Tube stock of up to 170 mm runs through a sheet guard and then through a large gear that turns at up to 150 rpm. Between them a hand could reach the gear from inside the tube's passage, and this part has to prevent that. Taking the inner face of the guard as datum, the gear's face is 62 mm away. The guard is 2 mm steel with a 176 mm hole on the gear's axis; the gear's bore is 180 mm. A 12 mm sensor stands parallel to the axis at a radius of 103 mm. The fixed plate that carries the gear's drive lies 22 to 42 mm from the datum, and its edge comes to 91.6 mm from the axis. Bar ends knock against the passage when stock is loaded, and slag gets in. We build 120 machines a year with one each.

I line the passage with a ring rolled from steel sheet, 180 mm outside with a 2 mm wall. Its 176 mm bore is flush with the hole in the guard, so a bar end finds no step to catch on.

It is 60 mm long, which leaves a 2 mm gap to the gear. A fingertip doesn't go into 2 mm, and the gear still runs free. The outside is 7 mm clear of the sensor and 1.6 mm clear of the drive plate.

The passage itself stays open, though: a hand put right through the sleeve still touches the gear's turning bore, 62 mm in. The sleeve shuts off only the gear's face and teeth. A longer one can't line that bore too: between 170 mm tube and 180 mm bore lie 5 mm a side, and a 2 mm wall with a 2 mm gap would leave the tube only 1 mm.

So I ask the tube bed's designer for a fence 2 m high, with a light curtain where stock is loaded. The curtain stands at least 1650 mm from the hole in the guard, and a broken beam stops the gear within 0.5 s. In that time a hand moving at 1.6 m/s comes 800 mm nearer, and an arm reaches 850 mm past the beam. The stopping time has still to be measured with the heaviest tube; each 0.1 s over puts the curtain 160 mm further out. That leaves room to stand between curtain and guard with no beam broken, so the gear stays stopped until someone presses a reset button. The button sits outside the fence, out of reach from inside and with the whole space in view. No machine runs before fence and curtain are in place.

S235 welds directly to the steel guard, all round its edge, and the two are powder coated as one piece. The 2 mm wall matches the guard's sheet, so neither side burns away in the weld. Tube of 180 x 2 mm is no stock size in S235, so the ring is rolled from a strip of 60 x 559 mm and butt welded, and its seam is ground flush inside and out.

The part in CadQuery (millimetres):

```python
"""Guard sleeve."""

import cadquery as cq

SKIN = 2
GEAR_FACE = 30
GEAR_HUB_L = 35
FRONT_BACK = 467
RING_BORE = 176
UPRIGHT_T = 20
FRONT_UPRIGHT = 360

GEAR_BACK = GEAR_HUB_L - UPRIGHT_T + GEAR_FACE


def make_guard_sleeve():
    """Lines the tube's way from the guard to within 2 of the gear.

    Y is the gear's axis. The guard's inner face lies at y = 467, the gear's face at y = 405.
    """
    low, high = FRONT_UPRIGHT + GEAR_BACK + 2, FRONT_BACK
    return (
        cq.Workplane("XZ", origin=(0, high, 0))
        .circle(RING_BORE / 2 + SKIN)
        .circle(RING_BORE / 2)
        .extrude(high - low)
    )


result = make_guard_sleeve()
```
